Hydraulic cylinders tip a heavy cooking pot. The foot of each cylinder is pinned between two upright lugs on the frame. Design the lug.

- The datum is the pin's axis. The frame tube's top face lies 71 mm below it; the tube is 80 mm wide with 4 mm side walls.
- The cylinder's eye is 60 mm wide and 52 mm across, and turns on a 25 mm pin. It needs 1 mm of room on each side.
- The cylinder pushes with up to 13.7 kN, shared by two lugs. The push points down and rearward, 37 to 45 degrees below level as the pot tips.
- The pin is put in by hand and may have a little play.
- The lugs are welded on and washed daily.
- Quantity: 600 a year.

Each lug takes 6.9 kN, mostly as a sideways push at the pin, so its foot decides the size. The part is a flat 8 mm plate in 304, cut complete by laser with no machining.

With the eye's 1 mm of room, the plate stands over the tube's side wall, not on the soft middle of its top.

The foot is 76 mm wide. At the shallowest push the bending stress there is 5,500 N x 71 mm / 7,700 mm³ = 51 MPa, and the downward part adds about 7. From the foot, straight sides run to a 30 mm radius round the pin, where the moment has gone.

The hole is 25.3 mm as cut, so the pin slides in without reaming. Around it 17 mm of plate remains, and the pin's pressure is 6,900 / (8 x 25) = 34 MPa.

CAD program (CadQuery, mm):

```python
"""Base lug."""

from math import acos, atan2, cos, degrees, hypot, radians, sin
import cadquery as cq

TUBE = 80
FRAME_Z = 100  # clearance under the frame
RAIL_TOP = FRAME_Z + TUBE
PIN_D = 25
PIN_PLAY = 0.3
LUG_T = 8
BASE_PIN = (262, 251)
BASE_LUG_W = 76
BASE_LUG_R = 30


def sind(a):
    return sin(radians(a))


def cosd(a):
    return cos(radians(a))


def polar(r, a):
    return r * cosd(a), r * sind(a)


left = -BASE_LUG_W / 2
right = BASE_LUG_W / 2
height = BASE_PIN[1] - RAIL_TOP
r = BASE_LUG_R

feet, touches = [(left, -height), (right, -height)], []
for (x, y), side in zip(feet, (-1, 1)):
    touches.append(polar(r, degrees(atan2(y, x) + side * acos(r / hypot(x, y)))))

result = (
    cq.Workplane("XY")
    .moveTo(*touches[0])
    .lineTo(*feet[0])
    .lineTo(*feet[1])
    .lineTo(*touches[1])
    .threePointArc((0, r), touches[0])
    .close()
    .moveTo(0, 0)
    .circle((PIN_D + PIN_PLAY) / 2)
    .extrude(LUG_T)
)
```
